This part joins a 5.99 mm shaft to the steel bell of a small fan rotor, square and for good, and passes on up to 0.06 N·m. The bell's crown is 1.5 mm thick with an 11 mm hole. Measured down from the crown's inner face, the front ball bearing's inner ring begins at 12 mm; it is 10.2 mm across. Between the part and this ring sits a coil spring, 8.4 mm outside, which must be 7 mm long when fitted and pushes with 16 N. If a knock overcomes the spring, the rotor may move no more than 1 mm toward the bearing, and nothing may touch the bearing's shield. The bearing's tube, 19 mm in bore, surrounds all that lies more than 6.5 mm down. 50,000 a year.

Cold heading gives this stepped form with little waste, in C10C, a steel soft enough to stake. The blank is pierced, zinc-plated and then reamed to 5.97 mm, so the shaft presses in 0.02 mm tight. It ends flush with the staked lip, and its tapered tip takes up 0.8 mm of the 7.3 mm bore, which leaves a grip 6.5 mm long.

A 15 mm flange, 3 mm thick, bears on the crown from inside and keeps the shaft square. The neck fills the 11 mm hole, and its lip is staked outward to 12.5 mm over the crown.

The spring's seat lies 5 mm below the crown, which gives the 7 mm fitted length. Around the spring runs a sleeve, 8.8 mm inside and 11 mm outside, that ends 0.5 mm short of the bearing. After a knock it lands on the inner ring, between diameters of 8.8 and 10.2 mm. The ring stops it before it can reach the shield, provided the shield is set back from the ring's face, as is usual.

The part in OpenSCAD (millimetres):

```openscad
// Rotor bush. Drawn as staked: the neck has swelled to fill the bell's hole.

$fn = 96;

BEARING_W = 6;
BEARING_Z = [5, 27];
BUSH_BORE = 5.97;
SPRING_D = 8.4;
SPRING_L = 7;
STOP_GAP = 0.5;
CROWN_Z = 45;
BELL_T = 1.5;
BUSH_TOP = 2.3;
BUSH_NOSE_D = 11;
BUSH_FLANGE_D = 15;
BUSH_FLANGE_T = 3;
BUSH_NECK_D = 11;
BUSH_HEAD_D = 12.5;
SPRING_Z = BEARING_Z[1] + BEARING_W;
BUSH_FOOT = SPRING_Z + STOP_GAP - CROWN_Z;
SPRING_SEAT = SPRING_Z + SPRING_L - CROWN_Z;

// An outline in (r, z), revolved about the axis.
module turned(corners) {
    rotate_extrude()
        polygon(corners);
}

// From the spring's seat, round the sleeve that stops the rotor on the inner ring, to the underside of the bell.
function bush_profile() =
    let (well = SPRING_D / 2 + 0.2)
    [
        [well, SPRING_SEAT],
        [well, BUSH_FOOT],
        [BUSH_NOSE_D / 2, BUSH_FOOT],
        [BUSH_NOSE_D / 2, -BUSH_FLANGE_T],
        [BUSH_FLANGE_D / 2, -BUSH_FLANGE_T],
        [BUSH_FLANGE_D / 2, 0]
    ];

bore = BUSH_BORE / 2;
neck = BUSH_NECK_D / 2;
head = BUSH_HEAD_D / 2;

turned(concat(
    [[bore, SPRING_SEAT]],
    bush_profile(),
    [[neck, 0], [neck, BELL_T], [head, BELL_T], [head, BUSH_TOP], [bore, BUSH_TOP]]
));
```
